- Guards a small servo, its belt pulley and a cable junction on the side of a robot's elbow, and comes off to reach them.
- Datum: the elbow's milled flat is height 0; x = 0 is the line of two M4 threads, at y = ±16, in the top of the motor bracket, 72.5 mm up.
- The flat reaches y = ±52, and narrows to ±49 at x = 162. It begins at x = −38, where the casting steps up 20 mm.
- To be covered: the pulley, from x = −28.5; the servo, 65 mm high, to x = 131; the junction block, 66 mm high, to x = 158.
- The bracket's foot is the widest thing inside: y = ±47, 19 mm high.
- Chips, mist and the odd knock.
- 120 a year.

What lies inside sets nearly every size. The bracket's foot is 94 mm wide and the flat 104, so the box is 100 mm wide, with 1.5 mm free inside on each side. It is 198 mm long and clears the pulley by 6 mm at one end.

It is a pan of 1.5 mm DC01, laser cut and bent up on four sides, short sides first. The corners are relieved and left with 0.5 mm gaps, so they need no welding.

The pan is 73.5 mm deep. It rests on the bracket's top, and its rim stops 0.5 mm short of the flat, so the screws clamp it on the bracket and not on its edges.

Bare, it would not keep mist out. A 0.5 mm slit runs round the rim, and each outer corner has an open notch, 3 mm square and 6 mm deep, that would let small chips in too. So the four corners, gaps and notches alike, are filled with polyurethane sealant after painting, and a bead of it is laid along the rim once the box is screwed on. At the pulley's end the rim lies in a gap 2 mm wide and up to 20 mm deep, between the box and the casting's step; no nozzle gets down there, so the bead closes the mouth of the gap, from the box's wall to the edge of the step. At the other end the box's two corners overhang the flat by 1 mm, and there the bead reaches down to the casting. The bead is cut to take the box off, and then renewed.

Once the bead is cut, two M4 screws free it quickly. The price is that both sit near one end, with 162 mm of box beyond them; rattle has to be checked on the running arm.

The part in FreeCAD (millimetres):

```python
"""Motor box. A pan that opens toward +z, with relieved corners.

z = 0 is its outer face, 74 mm above the elbow's flat, and +z points down to the flat.
x = 0 is the middle of its length; the two screws are at x = -63.
Polyurethane sealant, not drawn, fills the four corners after painting, and shuts the rim once the box is screwed on.
"""

import FreeCAD as App
import Part
from FreeCAD import Vector

CLEAR = {3: 3.4, 4: 4.5, 5: 5.5, 6: 6.6, 8: 9, 10: 11, 12: 13.5, 16: 17.5}  # clearance holes


def row(pitch, count, y=0):
    return [((k - (count - 1) / 2) * pitch, y) for k in range(count)]


BOX_Y = 21
BOX_L = 198
BOX_W = 100
BOX_H = 73.5
BOX_T = 1.5
BOX_SCREWS, BOX_RELIEF, BOX_GAP = row(32, 2), 3, 0.5
J4_MOTOR_Y = -36
BRACKET_T = 12
BOX_HOLES = [(J4_MOTOR_Y - BRACKET_T / 2 - BOX_Y, y) for y, _ in BOX_SCREWS]


def block(length, width, height, x=0, y=0, z=0):
    """A box centred on (x, y) that stands on z."""
    return Part.makeBox(length, width, height, Vector(x - length / 2, y - width / 2, z))


def rounded_block(length, width, height, z, r):
    """A block whose two bottom edges along y are rounded."""
    solid = block(length, width, height, z=z)
    edges = [
        e
        for e in solid.Edges
        if abs(e.CenterOfMass.z - z) < 1e-6 and abs(abs(e.CenterOfMass.x) - length / 2) < 1e-6
    ]
    return solid.makeFillet(r, edges)


def folded(span, width, height, t, r):
    """A channel of bent sheet, open toward +z, with inside radius r."""
    outside = rounded_block(span, width, height, 0, r + t)
    inside = rounded_block(span - 2 * t, width + 2, height, t, r)
    return outside.cut(inside)


bend = 2 * BOX_T
ends = folded(BOX_L, BOX_W - 2 * bend, BOX_H, BOX_T, BOX_T)
sides = folded(BOX_W, BOX_L - 2 * bend, BOX_H, BOX_T, BOX_T)
sides.rotate(Vector(0, 0, 0), Vector(0, 0, 1), 90)

wall_z = bend + BOX_RELIEF
walls = []
for y in ((BOX_W - BOX_T) / 2, (BOX_T - BOX_W) / 2):
    walls.append(block(BOX_L, BOX_T, BOX_H - wall_z, y=y, z=wall_z))
for x, _ in row(BOX_L - BOX_T, 2):
    walls.append(block(BOX_T, BOX_W - 2 * (BOX_T + BOX_GAP), BOX_H - wall_z, x=x, z=wall_z))
box = ends.multiFuse([sides] + walls).removeSplitter()

for x, y in BOX_HOLES:
    box = box.cut(Part.makeCylinder(CLEAR[4] / 2, BOX_T + 2, Vector(x, y, -1)))

result = box
Part.show(result)
```
